- Job: closes the part of a deck opening that lies over a greased gear pair, so that grease stays below and loose screws or wire ends stay out.
- Datum: deck top, at the motor bracket's face; x away from the bracket, y along the deck from the motor shaft's line.
- Opening to cover: x 0 to 24.5 mm, y -21.5 to +21.5 mm.
- M4 threads under the deck's clearance holes: x 15, y ±25.5 mm.
- The upper gear's teeth reach to 0.4 mm below the deck's top, from x 1 to 15 mm. It is 25 mm across the teeth, with its middle on y 0.
- Room: a box wall stands at y +29.6 mm; the box's foot starts at x 46 mm.
- No load beyond its screws. It comes off for greasing.
- 400 a year.

With teeth 0.4 mm under the deck's top, nothing may reach down over the gear. A pressed rim would clear it at the opening's ends, where 9 mm is free on each side, but the two screws already keep the lid in its place, so it is a flat plate. I cut it by laser from 1.5 mm DC01 and zinc plate it; it carries nothing, and needs no bend or tool.

It is 30 x 59 mm. One long edge stands against the motor bracket, and the opposite one laps the deck by 5.5 mm. At the ends it laps by 8 mm, which makes room for the screws. Their 4.5 mm holes lie at ±25.5 mm and leave 1.75 mm of metal to the edge. That is little, but the box wall allows no more: the lid ends 0.1 mm or so short of it. Corners are rounded to 1 mm.

CAD program (build123d, mm):

```python
"""Gear lid. The origin is in the middle of its underside; the motor bracket's face is at x = -15."""

from math import radians, tan
from build123d import *

CLEARANCE = {3: 3.4, 4: 4.5, 5: 5.5, 6: 6.6, 8: 8.4, 10: 10.5}
LID_W = 30  # shuts the gears off from the control box
MOUNT_SHOULDER = (59, 10)
MOUNT_SCREW = 25.5
SHEET_T = 1.5
DOWN = (Align.CENTER, Align.CENTER, Align.MAX)
PZ = (0, 0, 1)


def at(points, normal=PZ):
    """Places on a face, with z pointing out of it."""
    return [Location(Plane(p, z_dir=normal)) for p in points]


def drilled(places, d, depth, point=False):
    with Locations(*places):
        Cylinder(d / 2, depth, align=DOWN, mode=Mode.SUBTRACT)
        if point:
            with Locations((0, 0, -depth)):
                Cone(0, d / 2, d / 2 / tan(radians(59)), align=DOWN, mode=Mode.SUBTRACT)


with BuildPart() as lid:
    with BuildSketch():
        RectangleRounded(LID_W, MOUNT_SHOULDER[0], 1)
    extrude(amount=SHEET_T)
    drilled(at([(0, s * MOUNT_SCREW, SHEET_T) for s in (-1, 1)]), CLEARANCE[4], SHEET_T)

result = lid.part
```
